Two folding blades need a hub that ties them to a drone's motor. Datum: the rotor's axis, on the motor's flat top.
- The motor has a 19.9 mm boss, 7 mm high, with a 16 mm shaft head on it up to 9.5 mm, and M4 threads at (+/-9, +/-12) mm.
- The blades pivot at x = +/-30 mm on screws with an 8 mm shoulder. A 2 mm plate on top of the hub holds the screws' upper ends.
- Blade roots are 9.4 mm thick, with a 0.5 mm washer on each face. They are 15 mm in radius round the pivot and have straight flanks, 30 mm apart.
- Each blade must swing a little over 90 degrees both ways and then stop.
- At 4,500 rpm each blade pulls outward with 3.8 kN. Peak torque is 9 N m.
- Outdoors, wet; 1,200 a year.

The blades' pull rules this part. With the top plate the hub forms a fork, so each pivot screw works in double shear, 3.8 kN / (2 x 50 mm2) = 38 MPa. If the hub's 6 mm base takes half, its hole bears 40 MPa. Even with the whole pull, the 18 mm of metal beside the hole sees 35 MPa. I mill it from 7075-T6 flat bar, with all holes in one set-up so that the pivots are true to the axis.

A middle block, 28 x 38 mm, rises to 16.4 mm. That leaves 10.4 mm above the base, just a root and its two washers. The block's faces are 16 mm from the pivots. They clear the 15 mm roots by 1 mm and stop the blades' flanks at about 93 degrees.

A 20 mm bore centres the hub on the boss, and 2.85 mm of metal stays between it and the screw holes.

The part in CadQuery (millimetres):

```python
"""Propeller hub."""

import cadquery as cq

M4_CLOSE = 4.3
EDGE_BREAK = 0.4
BOSS_D = 20
BLADE_X = 30
ROOT_T = 9.4
BLADE_BORE = 8
BLADE_SHIM = 0.5
HUB_BASE = 6
HUB_END_R = 13
HUB_BLOCK = (28, 38)
HUB_H = HUB_BASE + ROOT_T + 2 * BLADE_SHIM
HUB_SCREWS = [(x, y) for x in (-9, 9) for y in (-12, 12)]


def hub_outline():
    length, width = HUB_BLOCK
    return (
        cq.Workplane("XY")
        .moveTo(-BLADE_X, -HUB_END_R)
        .lineTo(-length / 2, -width / 2)
        .lineTo(length / 2, -width / 2)
        .lineTo(BLADE_X, -HUB_END_R)
        .threePointArc((BLADE_X + HUB_END_R, 0), (BLADE_X, HUB_END_R))
        .lineTo(length / 2, width / 2)
        .lineTo(-length / 2, width / 2)
        .lineTo(-BLADE_X, HUB_END_R)
        .threePointArc((-BLADE_X - HUB_END_R, 0), (-BLADE_X, -HUB_END_R))
        .close()
    )


block = cq.Workplane("XY").box(*HUB_BLOCK, HUB_H, centered=(True, True, False))

hub = (
    hub_outline()
    .extrude(HUB_BASE)
    .union(block)
    .faces(">Z")
    .workplane(origin=(0, 0, 0))
    .hole(BOSS_D)
    .faces("<Z")
    .edges(cq.selectors.RadiusNthSelector(0))
    .chamfer(EDGE_BREAK)
    .faces(">Z")
    .workplane(origin=(0, 0, 0))
    .pushPoints(HUB_SCREWS)
    .hole(M4_CLOSE)
    .faces(">Z")
    .workplane(origin=(0, 0, 0))
    .pushPoints([(-BLADE_X, 0), (BLADE_X, 0)])
    .hole(BLADE_BORE)
)

result = hub
```
